- Seals an outdoor box for a motor drive to its base plate, IP54.
- Datum: the box's centre. The box is open below, 242 × 200 mm outside, with 1.5 mm walls.
- Along both 242 mm sides a 20 mm flange turns outward. The other two sides end in their bare edge.
- The base plate is flat, 250 × 240 mm under the box.
- Four screws at x = ±85, y = ±111 pass through hard spacers, 9 mm across, which hold a gap of 3.5 mm.
- The drive inside needs the middle free, at least 220 × 180 mm.
- Rain, sun, washing; the box is opened for service.
- 10 a year.

The spacers fix the gap at 3.5 mm. Foam 5 mm thick is squeezed by 30 % there, enough to follow uneven sheet and still spring back when the box is opened. Closed cells keep it from soaking up water.

The outside is 250 × 240 mm, matching the base and the flanges' outer edges. The opening is 230 × 188 mm. On the two sides without a flange that leaves a 10 mm band, and the wall's bare edge presses into it with at least 4 mm of foam on either side. Under the flanges the band is 26 mm wide.

The four 9 mm holes fit round the spacers, which also locate the gasket. They lie outside the box's walls, with 12.5 mm of foam between each hole and the opening, so water that creeps down a screw stays out. It is cut flat from sheet, in one piece without joints.

The model, in CadQuery:

```python
"""Tool box gasket."""

import cadquery as cq

FOAM_T = 5
FOAM_SPACER = 9
TOOL_BOX = (242, 200, 96)
TOOL_FLANGE = 20
TOOL_BOX_SCREWS = (170, 222)


def corners(width, length):
    return [(x * width / 2, y * length / 2) for x in (-1, 1) for y in (-1, 1)]


TOOL_SCREWS = corners(*TOOL_BOX_SCREWS)

opening = (
    cq.Workplane("XY")
    .rect(TOOL_BOX[0] - 12, TOOL_BOX[1] - 12)
    .extrude(FOAM_T)
    .edges("|Z")
    .fillet(4)
)

gasket = (
    cq.Workplane("XY")
    .rect(TOOL_BOX[0] + 8, TOOL_BOX[1] + 2 * TOOL_FLANGE)
    .extrude(FOAM_T)
    .edges("|Z")
    .fillet(4)
    .cut(opening)
    .faces(">Z")
    .workplane(origin=(0, 0, FOAM_T))
    .pushPoints(TOOL_SCREWS)
    .hole(FOAM_SPACER)
)

result = gasket
```
